Under the head of an M12 clamp bolt sits a stack of disc springs, 31.5 mm outside and 16.3 mm inside, 13.5 mm high when free and 12.9 mm when set. This part passes up to 17 kN from the head to the outer edge of the first disc and keeps the whole stack centred, free or loaded. The head bears on a face 17.6 mm across, and the fillet under it can reach 13.7 mm. Beyond the stack lie a hard washer, 3 mm thick with a 16.3 mm bore, and a 17.5 mm clearance hole. The channel around it is 36 mm wide, with 28 mm of depth for this part's flange and the 7.5 mm head. Build rate calls for 10,000 a year.

The head pushes near the bore and the spring pushes back at the rim, so the flange bends like a dished plate. At 6 mm thick it sees about 340 MPa across a diameter. At 3 mm that would be about four times as much, with little in hand even in hardened steel. It is 33 mm across, so the disc's edge lands 0.75 mm inside the rim.

A 16 mm spigot centres the discs with 0.15 mm of clearance all round. Its length of 15.5 mm still reaches 2 mm into the hard washer when the stack is free. The bore is 12.5 mm, countersunk to 14 mm on the head's side to clear the bolt's fillet.

I turn flange and spigot in one piece from 42CrMo4 bar, then harden it to 45 HRC so the disc's edge does not groove it, and zinc plate it. At that hardness, hydrogen from the plating bath can crack the part under its standing load, so it is baked at 200 °C for 16 hours, starting within four hours of plating.

The part in build123d (millimetres):

```python
"""Guide washer. Thick washer under the bolt head, with a spigot that centres the discs."""

from build123d import *

BREAK = 0.5  # size of chamfers
GUIDE_D, GUIDE_T = 33, 6
SPIGOT_D, SPIGOT_L, GUIDE_BORE = 16, 15.5, 12.5
GUIDE_SINK_D = 14  # clears the fillet under an ISO 4017 M12 head, 13.7 across at most
UP = (Align.CENTER, Align.CENTER, Align.MIN)

with BuildPart() as guide:
    Cylinder(GUIDE_D / 2, GUIDE_T, align=UP)
    Cylinder(SPIGOT_D / 2, GUIDE_T + SPIGOT_L, align=UP)
    ends = guide.edges().sort_by(Axis.Z)
    chamfer([ends[0], ends[-1]], BREAK)
    with Locations(Rot(X=180)):
        CounterSinkHole(GUIDE_BORE / 2, GUIDE_SINK_D / 2, counter_sink_angle=90)

result = guide.part
```
